In a screw feeder, a screw drops through a hole into a funnel, and a blast of air then drives it down a hose. A sliding plate between hole and funnel opens for the screw and shuts for the blast.

Datum: the funnel's axis; y points to the rear.
- Hole above: 15 mm across. Funnel mouth below: 16 mm.
- The plate runs in a flat channel 2.56 mm high, from x = -11 to 17 mm. It is open at the front and ends at y = 40.5 mm with 4 mm corner radii.
- A slotted spring pin, ISO 8752 4 x 24, moves the plate. Only its upper end is held, in a 4 mm hole; its free end, in the plate, springs open to between 4.4 and 4.6 mm. It stands at x = 12.5, y = 35 mm when shut, and goes 28 mm forward to open.
- Blast: about 0.25 bar, estimated.
- Screws are M4 x 16 and must find no ledge.
- Six million cycles a year, without oil; 300 plates a year.

Air gets past through the channel's play, so the thickness matters most. I cut the plate by laser from ground tool steel, harden it to stand the dry running, and then grind both faces to 2.5 mm. That leaves 0.06 mm of play.

It is 27.8 mm wide and 52 mm long, with 4 mm corners to suit the channel's end. When shut, solid plate covers the funnel mouth and laps it by 2.9 mm at the narrowest side and 4.5 mm in front.

The opening lies 28 mm behind the funnel's axis, one stroke, so it arrives over the funnel when the pin is forward. The pin's hole is 4.7 mm, as one of 4.3 mm would be 0.1 to 0.3 mm too small for the pin's free end. It lets the plate lag by 0.15 mm at most; the channel adds 0.1 mm sideways. Together that is 0.18 mm. An opening of 15.5 mm is 0.25 mm larger all round than the hole above and as much smaller than the mouth below, so a falling shank meets no edge.

The part in FreeCAD (millimetres):

```python
"""Shutter. Shuts the funnel while its pin is at the rear, so that the blast builds up behind the screw.

Drop hole, shutter and funnel each open wider than the one above, and leave a shank no ledge."""

import FreeCAD as App
import Part
from FreeCAD import Vector

DROP = (-2, -26.5)  # the funnel's axis
SLIDE_STROKE = 28
SHUTTER_X, SHUTTER_Y, SHUTTER_T, SHUTTER_R, SHUTTER_HOLE = (-13, 15), (-39, 13), 2.5, 4, 15.5
SHUTTER_SIDE = 0.2
DRIVER_AT = (10.5, 8.5)
DRIVER_HOLE = 4.7  # the pin's free end springs open to as much as 4.6


def span(ends):
    return ends[1] - ends[0]


shutter = Part.makeBox(span(SHUTTER_X) - SHUTTER_SIDE, span(SHUTTER_Y), SHUTTER_T,
                       Vector(SHUTTER_X[0] + SHUTTER_SIDE / 2, SHUTTER_Y[0], 0))
corners = [e for e in shutter.Edges if abs(e.BoundBox.ZLength - SHUTTER_T) < 0.01]
shutter = shutter.makeFillet(SHUTTER_R, corners)

for at, d in (((DROP[0], DROP[1] + SLIDE_STROKE), SHUTTER_HOLE), (DRIVER_AT, DRIVER_HOLE)):
    shutter = shutter.cut(Part.makeCylinder(d / 2, SHUTTER_T + 2, Vector(at[0], at[1], -1)))

result = shutter
Part.show(result)
```
